- The joint face under a welded table frame, to which a removable leg is screwed.
- Datum: the leg's axis at the frame's underside.
- Above, at a corner: two hollow rails, 60 mm wide, meet at 90 degrees with their outer faces 67.5 mm from the axis. The pad may not project past them. At mid-length the second rail lies centred on the axis instead.
- Below: a leg flange, 12 mm thick, with four clearance holes on a 110 mm square. M12 x 30 screws with 2.5 mm washers come up from below, tightened to 70 N m. There is no access from above.
- Load: 6,700 N upward, plus 333 N sideways at the floor, 0.82 m below the joint face.
- All six pads on a frame must finish in one plane after welding.
- 3,000 a year.

With no access from above, the pad has to hold the threads itself. The screws reach 30 - 12 - 2.5 = 15.5 mm into it. A finished thickness of 19 mm gives them full engagement and keeps their tips 3.5 mm below the rails.

A 135 mm square brings the edges flush with the rails' outer faces and leaves 6.5 mm of metal outside each M12 hole.

The sideways force makes about 275 N m. Spread over the two far screws, 122.5 mm from the pad's opposite edge, that is 1.1 kN each, against 29 kN of preload.

The blank is laser cut from S355 with 6 mm to spare, drilled, tapped and welded on. Facing all six together afterwards removes the weld distortion. The seams are stitched, clear of the threads.

CAD program (FreeCAD, mm):

```python
"""Leg pad. The origin is on the leg's axis at the joint face; the frame's underside is at z = PAD_T."""

import FreeCAD as App
import Part
from FreeCAD import Vector

PAD_W, PAD_T, PAD_R = 135, 19, 2
FLANGE_PITCH = 110
FLANGE_SCREW = (12, 30, 18, 12, 10)  # ISO 4762, 70 N m
FLANGE_HOLES = [(i * FLANGE_PITCH / 2, j * FLANGE_PITCH / 2) for i in (-1, 1) for j in (-1, 1)]

pad = Part.makeBox(PAD_W, PAD_W, PAD_T, Vector(-PAD_W / 2, -PAD_W / 2, 0))
corners = [e for e in pad.Edges if e.BoundBox.ZLength > PAD_T / 2]
pad = pad.makeFillet(PAD_R, corners)
holes = [Part.makeCylinder(FLANGE_SCREW[0] / 2, PAD_T + 2, Vector(x, y, -1)) for x, y in FLANGE_HOLES]  # M12
pad = pad.cut(holes)

result = pad
Part.show(result)
```
